Two flat links side by side curl the outer joint of a robot finger as the knuckle closes. Design one of them. Datum: centre of the knuckle-end hole; the other hole is 36.65 mm away.

At each end sits a shouldered rivet. Its 3 mm body keeps the links 3.8 mm apart, and its ends, 2.18 mm across, pass through the links and are spun over into heads 3 mm wide and 0.4 high. The rivets are fixed in the links and turn in bushes elsewhere. Everything runs in a channel 8 mm wide. The link comes nearest the outer joint when the finger is straight: its centre line then passes 5.88 mm from that joint's pin, round which sits a coil 7.8 mm across.

The pair pulls up to 660 N, shared equally. The links are visible and uncoated, in dry indoor air. Yearly need: 1,000.

Half of 660 N is 330 N in plain tension, which a thin plate handles. The channel leaves 2.1 mm beside each inner face, less 0.4 mm for the rivet's head. A 1.2 mm sheet fits there with 0.5 mm to spare.

The coil limits the width. Its edge is 3.9 mm from the joint's pin, so a waist of 2.6 mm clears it by 5.88 − 3.9 − 1.3 = 0.68 mm. The stress there is 330 / (2.6 × 1.2) = 106 MPa, about half the yield of 304 sheet. The eyes are 4.8 mm across round 2.2 mm holes, which leaves the same section and the same stress. Radii of 1.5 mm lead from waist to eye.

304 needs no coating where it shows. The outline is laser cut, but the distance between the holes sets the finger's angle and the rivets must fit closely, so both holes are drilled and reamed together in one jig.

The model, in FreeCAD:

```python
"""Long coupling link."""

import math
import FreeCAD as App
import Part
from FreeCAD import Vector

RIVET_END = 2.2
THIN_LINK = 1.2
LARGE_EYE = 2.4
LINK_WAIST = 2.6
MIDDLE_JOINT = {"Long": (4, 38), "Medium": (3.5, 33), "Short": (3, 29)}
ANCHOR, CURL = (-4, 6.5), (7.3, 1.8)  # coupling link: on the knuckle, and from the middle joint
FILLET = 1.5


def plus(a, b):
    return a[0] + b[0], a[1] + b[1]


def link_outline(length):
    w, z = LINK_WAIST / 2, -THIN_LINK / 2
    # Centre of the fillet between the first eye and the waist
    v = w + FILLET
    u = math.sqrt((LARGE_EYE + FILLET) ** 2 - v ** 2)
    # Where the fillet meets the eye, and the middle of its arc
    k = LARGE_EYE / (LARGE_EYE + FILLET)
    eye_u, eye_v = k * u, k * v
    angle = (math.atan2(v, u) + math.pi + 1.5 * math.pi) / 2
    mid_u, mid_v = u + FILLET * math.cos(angle), v + FILLET * math.sin(angle)

    # Each half runs counterclockwise around its eye and along one side of the waist
    edges = []
    for x, s in ((0, 1), (length, -1)):
        top, top_mid, top_eye, end, low_eye, low_mid, low, far = [
            Vector(x + s * a, s * b, z)
            for a, b in ((u, w), (mid_u, mid_v), (eye_u, eye_v), (-LARGE_EYE, 0),
                         (eye_u, -eye_v), (mid_u, -mid_v), (u, -w), (length - u, -w))]
        edges += [Part.Arc(top, top_mid, top_eye).toShape(),
                  Part.Arc(top_eye, end, low_eye).toShape(),
                  Part.Arc(low_eye, low_mid, low).toShape(),
                  Part.LineSegment(low, far).toShape()]
    return Part.Face(Part.Wire(edges))


link_length = math.dist(ANCHOR, plus(MIDDLE_JOINT["Long"], CURL))

part = link_outline(link_length).extrude(Vector(0, 0, THIN_LINK))
for x in (0, link_length):
    part = part.cut(Part.makeCylinder(RIVET_END / 2, THIN_LINK + 2, Vector(x, 0, -THIN_LINK / 2 - 1)))

result = part
Part.show(result)
```
